In our LED spotlight, every emitter has a loose collimating lens. This part carries the lens and centres it on the emitter. There are 31 in a lamp, 62,000 a year.

Heights are from the circuit board's face:
- Board: 0.8 mm thick on a flat heat sink, with two 2.1 mm holes 7 mm either side of the emitter's centre.
- Lens: rim 31 mm across with a gate flat 0.7 mm deep, underside at 12.5 mm, 1.5 mm thick. Below it a reflecting cone, which bulges outward by 0.5 mm, narrows from 25 mm across to 11 mm across at 1.5 mm; nothing may touch it. The cone's hollow mouth is 7.6 mm across and must see the emitter.
- Sponge: presses the lens rim down from 14 mm; beside the lenses it hangs free down to 13.5 mm.
- Next holders: 35 mm away, centre to centre.
- Spacer pillars between the holders: hexagonal, 5.5 mm across flats, 15 mm high, the nearest 20.2 mm from the holder's centre.

The board may reach about 95 °C. No tools or glue at assembly.

At 62,000 a year this is an injection moulding. Polycarbonate stands the 95 °C of the board.

The holder is a thin cup with a floor and lip of about 1.2 mm; the flared wall between them thickens from 1.25 mm at the foot to about 1.7 mm under the ledge. It flares from an 18 mm foot to 33.6 mm at the lip, which leaves 1.4 mm to the next holder but only 0.2 mm to the corners of the spacer pillars, so the lip cannot grow. The inside follows the lens's cone about 2 mm away, and the floor stays 0.3 mm below the cone's end, so the reflecting surface stays untouched.

The lens rim rests on a narrow ledge at 12.5 mm, all round but for about 7 mm at the gate flat, inside a lip that rises 1 mm above it with 0.1 mm of play a side. The lip ends at 13.5 mm, where the free sponge just meets it without pressing, so the pressure goes into the lens and through it into the holder.

Two 2 mm pegs drop into the board's holes and set position and angle. They are 0.7 mm long, so they cannot stand on the heat sink and lift the holder. The floor has a 7.6 mm hole for the emitter. There are no undercuts, and the mould parts at the lip.

The model, in OpenSCAD:

```openscad
// Lens holder.

$fn = 96;

LENS_RIM_D = 31;
LENS_RIM_T = 1.5;
STANDOFF_L = 15;
GASKET_T = 1.5;
GASKET_SQUEEZE = 0.5;
LENS_SEAT = STANDOFF_L - GASKET_T + GASKET_SQUEEZE - LENS_RIM_T;
HOLDER_H = LENS_SEAT + 1;
HOLDER_WALL = 1.2;
HOLDER_FOOT_R = 9;
EMITTER_ROOM_D = 7.6;
PEGS = [[0, -7], [0, 7]];
PEG_D = 2;
PEG_L = 0.7;

rim = LENS_RIM_D / 2;
eps = 0.01;

module holder() {
    rotate_extrude($fn = 192)
        polygon([
            [EMITTER_ROOM_D / 2, 0],
            [HOLDER_FOOT_R, 0],
            [rim + HOLDER_WALL, LENS_SEAT - HOLDER_WALL],
            [rim + HOLDER_WALL + 0.1, HOLDER_H],
            [rim + 0.15, HOLDER_H],
            [rim + 0.1, LENS_SEAT],
            [rim - 0.3, LENS_SEAT],
            [rim - 0.5, LENS_SEAT - 0.6],
            [HOLDER_FOOT_R - 0.7, HOLDER_WALL],
            [EMITTER_ROOM_D / 2 + 0.05, HOLDER_WALL],
        ]);
}

module peg() {
    rotate_extrude()
        polygon([
            [0, -PEG_L],
            [PEG_D / 2 - 0.05, -PEG_L],
            [PEG_D / 2, 0],
            [PEG_D / 2, eps],
            [0, eps],
        ]);
}

union() {
    holder();
    for (p = PEGS)
        translate(p) peg();
}
```
